The front frame of a toy robot's head closes the rear shell and holds the face. Take the seam plane as datum, with heights from the ears' centre. The rear shell's outline there is 99.2 mm wide, from −35.7 to +37.4. Four 2.2 × 8 mm screws come from behind at (±42, +25.5) and (±38.2, −28). A domed faceplate of 187 mm radius, its front 19.3 mm ahead of the seam, shows through an opening of 85 × 60.3 mm; its 1.2 mm flange reaches 1.2 mm further all round, save where it is notched for the screw posts and the strips. Ear discs of 33 mm are centred 15.3 mm behind the seam, and the frame must shut in their front lugs. Green strips, 10 mm high and 1.25 mm thick, wrap each side at height 0, and lie 0.6 mm below the surface. The rear shell has two slots that open at the seam: one in its floor for the neck, 52.9 mm wide there, and one in its top for the speaker, 31.6 mm wide. The frame must fill what the neck and the speaker leave of their mouths. The neck is 50.4 mm wide, and its rounded front stands 6.1 mm ahead of the seam. When the handle is pulled, a 16 mm wide tongue on the neck holds the chin down with 54 N; it stands 3.4 mm out from the neck's front, with its underside at −33.6. Indoor use; 100,000 a year.

The frame has to locate five neighbours and show no screw from the front. Moulded ABS takes the screws, and also the cement for faceplate and strips.

The wall is 1.8 mm, with a 4.5 mm round at the front edge. A lip 1.1 mm thick stands in front of the faceplate's flange, so the face can't be pulled out forwards. Four blind posts take the screws. Each enters the rear shell's tube by 1 mm, which lines up the seam.

The sides are 3.6 mm thick. The strips' notches are 1.89 mm deep, and in a 1.8 mm wall they would cut right through. The same thick sides run back as tabs to the ears' centres and cover their lugs.

At the chin the frame is notched round the neck, and the tongue bears on the wall just ahead of the notch. Over about 16 × 3 mm, 54 N is roughly 1 MPa; bending of the chin remains to be tested.

The model, in CadQuery:

```python
"""Bezel: the front frame of the head. It faces -y; the seam plane lies at y = -7, and the ears' centres at z = 101.3."""

import math
import cadquery as cq

DRAFT, DEEP_DRAFT, SHUT_DRAFT = 1, 0.6, 3  # the last at the edges of openings, where the mould shuts steel on steel
GAP, CEMENT = 0.1, 0.04  # between mouldings; under a cemented face
PILOT_D = 1.75
CLEAR_D = 2.4
POST_D = 4.6
LONG_SCREW = 8
SPIGOT, WELL_FLOOR = 1, 1.6  # a post enters its tube; the floor under the screw's head
BEZEL_WALL = 1.8
HEAD_SEAM = -7
HEAD = (49.6, 105, 65.6, 138.7, (190, 100, 900), (17, 15))
WINDOW = (42.5, 107, 72.5, 132.8, (175, 115, 420), (9.5, 7))
HEAD_ROWS = (  # control rows: y, half width, bottom, top, roundness below and above
    (HEAD_SEAM, HEAD[0], HEAD[2], HEAD[3], 0, 0),
    (0, 49.4, 65.8, 138.4, 0, 0),
    (14, 48.7, 66.2, 137.5, -0.14, 0.37),
    (33, 42.5, 66.4, 129.5, 0.17, 0.6),
    (50, 33, 67, 120.5, 0.7, 0.65),
    (58.5, 21, 80, 101, 0.5, 0.6),
    (58.8, 2, 87, 89.5, 0.5, 0.6))
FACE_Y, FACE_Z, FACE_R = -26.7, 88, 187  # the face is part of a sphere
BEZEL_ROUND = 4.5
BEZEL_DRAFT = 1.5
BEZEL_LIP = 1.1
BEZEL_SIDE = 3.6
PLATE_LAP = 1.2
HEAD_SCREWS = ((42, 126.8), (38.2, 73.3))
EYE_Z = 103.5
STRIP_H, STRIP_SUNK, STRIP_T = 10, 0.6, 1.25
EAR_Y = 8.3
EAR_Z = 101.3
EAR_D = 33
TAB_HALF = (21.4, 20.2)  # half heights of the bezel's side tabs, at root and tip
SPEAKER_Y = 11.5
SPEAKER_TUBE = 29.2
BODY_SEAM = 10.3
BODY_ROWS = (
    (4.3, 3, 2, 2, 2.6, 3),
    (4.5, 12, 13, 8, 2.6, 3),
    (6.5, 32, 26, 20, 2.6, 3),
    (14, 32.4, 31, 31, 2.6, 3.1),
    (26, 32.4, 32, 36, 2.6, 3.1),
    (38, 31.8, 35, 34, 2.7, 3.2),
    (47, 31.5, 29.5, 29.7, 2.75, 3.3),
    (55, 23.2, 24, 28, 2.75, 3.5),
    (62, 25.2, 23.4, 24.8, 2.75, 3.5),
    (68, 25.2, 23.4, 24.8, 2.75, 3.5),
    (76, 25.2, 23.4, 24.8, 2.75, 3.5))
NECK_HALF = BODY_ROWS[-1][1]
NECK_SLOT, SPEAKER_SLOT, TONGUE_GAP = (NECK_HALF + 0.1, BODY_SEAM + 4.5), (SPEAKER_TUBE / 2 + 0.22, SPEAKER_Y), 0.15  # half width and y at the root of the rear head's two slots


def tan(angle):
    return math.tan(math.radians(angle))


def pairs(*points):
    """Each point and its mirror image."""
    return [(side * x, z) for x, z in points for side in (1, -1)]


def pilot(x, y, z, depth):
    """A blind hole for a thread-forming screw, with its lead-in."""
    profile = [(0, 0), (CLEAR_D / 2, 0), (PILOT_D / 2, -0.4), (PILOT_D / 2 - depth * tan(0.5), -depth), (0, -depth)]
    return cq.Workplane("XY", origin=(x, y, z)).polyline(profile).close().revolve(360, (0, 0), (0, 1))


def evenly(points, steps, count):
    """So many points at even distances along a row of points that lie the given steps apart."""
    run, out = [0], []
    for step in steps:
        run.append(run[-1] + step)
    for k in range(count):
        goal = run[-1] * k / (count - 1)
        i = min(sum(r <= goal for r in run), len(steps)) - 1
        out.append([p + (q - p) * (goal - run[i]) / steps[i] for p, q in zip(points[i], points[i + 1])])
    return out


def blend(rows, count):
    """Sections at even steps along the smooth curve (a cubic B-spline) that the control rows guide."""
    spans = len(rows) - 3
    knots, fine = [0, 0, 0, *range(spans + 1), spans, spans, spans], []
    for t in (i / 40 for i in range(40 * spans + 1)):
        k = min(int(t), spans - 1)
        near = list(rows[k:k + 4])
        for level in (1, 2, 3):
            for j in range(3, level - 1, -1):
                share = (t - knots[j + k]) / (knots[j + k + 4 - level] - knots[j + k])
                near[j] = [p + (q - p) * share for p, q in zip(near[j - 1], near[j])]
        fine.append(near[3])
    return evenly(fine, [math.hypot(b[0] - a[0], (abs(b[1] - a[1]) + abs(b[2] - a[2])) / 2) for a, b in zip(fine, fine[1:])], count)


def grown(grid, grow):
    """Moves each point of a grid of sections outward; the two end sections stay flat."""
    out, last, axis = [], len(grid) - 1, cq.Vector(0, 1, 0)
    for i, row in enumerate(grid):
        middle, moved = sum(row, cq.Vector(0, 0, 0)) * (1 / len(row)), []
        for j, p in enumerate(row):
            along = grid[min(i + 1, last)][j] - grid[max(i - 1, 0)][j]
            normal = along.cross(row[(j + 1) % len(row)] - row[j - 1]).normalized()
            normal = normal * math.copysign(1, normal.dot(p - middle + axis * (8 * (i - last / 2) / last)))
            if i == 0:
                normal = (normal - axis * normal.dot(axis)).normalized()
            elif i == last:
                normal = axis
            moved.append(p + normal * grow)
        out.append(moved)
    return out


def screen(outline, y, inset=0):
    """Four long arcs with round corners, like an old television screen."""
    half, waist, bottom, top, (top_r, side_r, bottom_r), corners = outline
    ends = []
    for r, arc_r, middle in ((corners[1], bottom_r, bottom + bottom_r), (corners[0], top_r, top - top_r)):
        # the corner's centre lies arc_r - r from one long arc's centre and side_r - r from the other's
        dx, dz = half - side_r, waist - middle
        gap = math.hypot(dx, dz)
        along = (gap**2 + (arc_r - r)**2 - (side_r - r)**2) / (2 * gap)
        aside = math.copysign(math.sqrt((arc_r - r)**2 - along**2), dz)
        x, z = (dx * along + dz * aside) / gap, middle + (dz * along - dx * aside) / gap
        to_arc, to_side = (r - inset) / (arc_r - r), (r - inset) / (side_r - r)
        ends.append([(x + x * to_arc, z + (z - middle) * to_arc), (x + (x - dx) * to_side, z + (z - waist) * to_side)])
    right = [*ends[0], *ends[1][::-1]]
    left = [(-x, z) for x, z in right[::-1]]
    path = cq.Workplane("XZ", origin=(0, y, 0)).moveTo(*left[-1]).threePointArc((0, bottom + inset), right[0])
    for point in [*right[1:], *left]:
        path = path.tangentArcPoint(point, relative=False)
    return path.close()


def screen_block(outline, inset, y0, y1, draft):
    """A screen drawn from y0 forward to y1; it narrows by the draft."""
    wires = [screen(outline, y0, inset).val(), screen(outline, y1, inset + (y0 - y1) * tan(draft)).val()]
    return cq.Workplane(obj=cq.Solid.makeLoft(wires, True))


def head_grid(steps=44):
    half, _, bottom, top = HEAD[:4]
    rim = screen(HEAD, 0).val()
    start = min(rim.Edges(), key=lambda e: e.Center().z).Length() / 2 / rim.Length()  # the middle of the bottom arc
    unit = [(p.x / half, (2 * p.z - bottom - top) / (top - bottom)) for p in (rim.positionAt((start + k / steps) % 1) for k in range(steps))]
    grid = []
    for y, wide, low, high, below, above in blend(HEAD_ROWS, 17):
        pulls = [1 + (1 / math.hypot(u, v) - 1) * (below + (above - below) * (1 + v / math.hypot(u, v)) / 2) for u, v in unit]
        grid.append([cq.Vector(u * f * wide, y, (low + high + v * f * (high - low)) / 2) for (u, v), f in zip(unit, pulls)])
    return grid


def head_skin(grow=0):
    """The head behind its seam, grown by so much."""
    rows = grown(head_grid(), grow)
    wires = [cq.Wire.assembleEdges([cq.Edge.makeSpline(row, periodic=True, parameters=list(range(len(row) + 1)))]) for row in rows]
    return cq.Workplane(obj=cq.Solid.makeLoft(wires))


def half_oval(half, depth, fullness, seam, way, steps=16):
    """Points of a half section that begins 1 past the seam and leans in from it by the draft."""
    turns = [math.pi * k / 400 for k in range(401)]
    rises = [abs(math.sin(t)) ** (2 / fullness) for t in turns]
    fine = [((half - tan(1.5) * (depth + 1) * r) * math.copysign(abs(math.cos(t)) ** (2 / fullness), math.cos(t)), seam + way * ((depth + 1) * r - 1)) for t, r in zip(turns, rises)]
    return [tuple(p) for p in evenly(fine, [math.dist(a, b) for a, b in zip(fine, fine[1:])], steps + 1)]


def face_ball(inset):
    return cq.Workplane("XY", origin=(0, FACE_Y + FACE_R, FACE_Z)).sphere(FACE_R - inset)


def bezel_skin(inset=0, back=HEAD_SEAM):
    """The head before its seam, shrunk by so much, and drawn on as far as back."""
    block = screen_block(HEAD, inset - (back - HEAD_SEAM) * tan(BEZEL_DRAFT), back, FACE_Y - 1, BEZEL_DRAFT)
    return block.intersect(face_ball(inset)).faces("%SPHERE").edges().fillet(BEZEL_ROUND - inset)


def band(half, y0, y1):
    """A bar across the head at the ears' height; it widens from y0 forward to y1."""
    wide = half + (y0 - y1) * tan(DEEP_DRAFT)
    points = [(y0, EAR_Z - half), (y1, EAR_Z - wide), (y1, EAR_Z + wide), (y0, EAR_Z + half)]
    return cq.Workplane("YZ").polyline(points).close().extrude(60, both=True)


def slot_mouth(half, root, end, inset=0):
    """A slot of the rear head widens from its root toward the seam; this is as much of it as lies before end."""
    right = [(half - inset + (root - y) * tan(SHUT_DRAFT), y) for y in (HEAD_SEAM - 1, end)]
    return [*right, *[(-x, y) for x, y in right[::-1]]]


def inward(x, z):
    """The way from a head screw toward the middle of the face."""
    return math.degrees(math.atan2(math.copysign(0.8, EYE_Z - z), math.copysign(1, -x)))


def strip_notches(deep):
    return band(STRIP_H / 2, HEAD_SEAM + 1, FACE_Y - 1).cut(bezel_skin(deep, EAR_Y))


room = (
    bezel_skin(BEZEL_WALL, EAR_Y + 1)
    .union(screen(WINDOW, FACE_Y + 14, -PLATE_LAP - GAP).extrude(14))
    .intersect(face_ball(BEZEL_LIP))  # rebate for the faceplate
)
# thicker sides carry the tabs and bridge the notches
sides = band(TAB_HALF[0], EAR_Y + 2, FACE_Y).cut(
    screen_block(HEAD, BEZEL_SIDE - (EAR_Y + 2 - HEAD_SEAM) * tan(DRAFT), EAR_Y + 2, FACE_Y, DRAFT))
room = room.cut(sides)
for x, z in pairs(*HEAD_SCREWS):  # screw posts, webbed to the wall
    length = HEAD_SEAM + SPIGOT - FACE_Y
    room = room.cut(cq.Workplane(obj=cq.Solid.makeCone(
        POST_D / 2, POST_D / 2 + length * tan(DEEP_DRAFT), length, cq.Vector(x, HEAD_SEAM + SPIGOT, z), cq.Vector(0, -1, 0))))
    angle, length = inward(x, z), HEAD_SEAM - FACE_Y
    growth = 2 * length * tan(DEEP_DRAFT)
    web = (
        cq.Workplane("XZ", origin=(x - 2 * math.cos(math.radians(angle)), HEAD_SEAM, z - 2 * math.sin(math.radians(angle))))
        .slot2D(7, 3, angle)
        .workplane(offset=length)
        .slot2D(7 + growth, 3 + growth, angle)
        .loft(ruled=True)
    )
    room = room.cut(web)

# side tabs, and the tongues that enter the rear shell's two slots, at the chin and at the top
tab_outline = [
    (HEAD_SEAM - 1, EAR_Z - TAB_HALF[0]), (EAR_Y, EAR_Z - TAB_HALF[1]),
    (EAR_Y, EAR_Z + TAB_HALF[1]), (HEAD_SEAM - 1, EAR_Z + TAB_HALF[0])]
tabs = (
    cq.Workplane("YZ", origin=(35, 0, 0)).polyline(tab_outline).close().extrude(20)
    .union(cq.Workplane("YZ", origin=(-55, 0, 0)).polyline(tab_outline).close().extrude(20))
    .union(cq.Workplane("XY", origin=(0, 0, HEAD[2] - 1)).polyline(slot_mouth(*NECK_SLOT, 0, TONGUE_GAP)).close().extrude(4))
    .union(cq.Workplane("XY", origin=(0, 0, HEAD[3] - 4)).polyline(slot_mouth(*SPEAKER_SLOT, HEAD_SEAM + 2.8, TONGUE_GAP)).close().extrude(5))
    .intersect(head_skin(-GAP))
)

bezel = bezel_skin().union(tabs)
for x, z in pairs(*HEAD_SCREWS):
    bezel = bezel.union(cq.Workplane(obj=cq.Solid.makeCone(
        POST_D / 2, POST_D / 2 - SPIGOT * tan(5), SPIGOT, cq.Vector(x, HEAD_SEAM, z), cq.Vector(0, 1, 0))))

_, neck_half, neck_front, _, neck_fullness, _ = BODY_ROWS[-1]
neck_points = half_oval(neck_half + 0.2, neck_front + 0.2, neck_fullness, BODY_SEAM, -1)
neck = (
    cq.Workplane("XY", origin=(0, 0, HEAD[2] - 1))
    .spline(neck_points, parameters=list(range(len(neck_points))))
    .close()
    .extrude(5)
)

bezel = (
    bezel.cut(room)
    .cut(screen(WINDOW, FACE_Y + 14).extrude(15))
    .cut(strip_notches(STRIP_SUNK + STRIP_T + CEMENT))
    .cut(cq.Workplane("YZ", origin=(0, EAR_Y, EAR_Z)).circle(EAR_D / 2 + GAP).extrude(60, both=True))
    .cut(neck)
)
for x, z in pairs(*HEAD_SCREWS):
    bezel = bezel.cut(pilot(x, HEAD_SEAM + SPIGOT, z, LONG_SCREW - WELL_FLOOR + 1))

result = bezel
```
